Each wheel hub of our rover runs loose on its axle. I need the piece that couples the two, and that lets the wheel turn freely when a dead rover is towed. The hub must stay on the axle in both states, and nothing should have to be carried as a spare.

From the axle's outer shoulder (zero, outboard positive):
- the axle goes on as a hexagon, 18.96 mm across flats, to 12.5 mm, with an M10 thread in its end;
- the hub's end face is at -0.2 mm, 44.9 mm across less a 1 mm chamfer, with a slot 10.1 wide and 5.1 deep right across it;
- the hub's bore is 28 mm there, round the axle, which is 25 mm across behind its shoulder;
- the wheel's screw heads leave a space 49 mm across.

A 44 mm washer under the M10 screw closes the stack. Peak torque is 130 N m, both ways. Mud and water get in. Eight a year.

Coupling and release can be the same piece, used either way round. With two dogs inward it drives the hub; with them outward its flat face only keeps the hub in place. The drives then no longer hold the rover on a slope, so it must be chocked before the first cap comes off, and stay chocked until it is hitched. After the tow it must be chocked again before it is unhitched, until every cap is back with its dogs inward.

The cap is turned from C45, 44 mm across and 14 thick, which clears the wheel's screw heads. A rim 5 mm high is turned on one face, with a 28 mm inside so that it clears the axle. The mill removes all of it but two dogs 10 mm wide, leaving 0.1 mm of play in the hub's slot. The 19 mm hexagon is broached right through, so it fits from both sides.

At 130 N m each dog carries 130 / (2 x 0.018) = 3.6 kN at its mean radius of 18 mm. On 8 x 4.8 mm of contact that is 94 MPa, which the steel bears unhardened. The 14 mm body is longer than the hexagon, so the end washer clamps the cap and not the axle. Zinc plating resists the mud.

The model, in build123d:

```python
"""Drive cap. It bears on the axle's shoulder at z = 0; its dogs hang below, along x."""

from build123d import *

ADD = Mode.ADD
CUT = Mode.SUBTRACT
X = Vector(1, 0, 0)
Z = Vector(0, 0, 1)
SIDES = (1, -1)
LEAD_IN = 0.5
WHEEL_BEARING = (25, 52, 15)
AXLE_D = WHEEL_BEARING[0]
HUB_BUSH = (AXLE_D, 28, 20)
DRIVE_CAP, CAP_FLATS, CAP_DOG = (44, 14), 19, (10, 5)  # across, thick; the dogs wide, high


def outline(points, plane=Plane.XY):
    """A sketch through corners (u, v) or (u, v, radius)."""
    if sum(a[0] * b[1] - a[1] * b[0] for a, b in zip(points, points[1:] + points[:1])) < 0:
        points = points[::-1]
    with BuildSketch(plane) as sketch:
        Polygon(*[p[:2] for p in points], align=None)
        for u, v, radius in (p for p in points if len(p) == 3):
            fillet(sketch.vertices().sort_by_distance((u, v, 0))[0], radius)
    return sketch.sketch


def turned(points, mode=ADD, at=(0, 0, 0), axis=Z):
    """Revolves corners (diameter, height) about an axis."""
    revolve(outline([(p[0] / 2, *p[1:]) for p in points], Plane(at, X, X.cross(axis))), Axis(at, axis), mode=mode)


def block(x0, x1, y0, y1, z0, z1, mode=ADD):
    with Locations(((x0 + x1) / 2, (y0 + y1) / 2, (z0 + z1) / 2)):
        Box(abs(x1 - x0), abs(y1 - y0), abs(z1 - z0), mode=mode)


def hexagon(flats, z0, z1, mode=ADD):
    with BuildSketch(Plane.XY.offset(z0)) as sketch:
        RegularPolygon(flats / 2, 6, major_radius=False)
    extrude(sketch.sketch, z1 - z0, mode=mode)


c, (d, thick), (wide, high), inside = LEAD_IN, DRIVE_CAP, CAP_DOG, HUB_BUSH[1]
with BuildPart() as part:
    turned([(0, 0), (inside, 0), (inside, -high), (d - 2 * c, -high), (d, c - high), (d, thick - c), (d - 2 * c, thick), (0, thick)])
    for s in SIDES:
        block(-d, d, s * wide / 2, s * d, -high, 0, CUT)
    hexagon(CAP_FLATS, 0, thick, CUT)

result = part.part
```
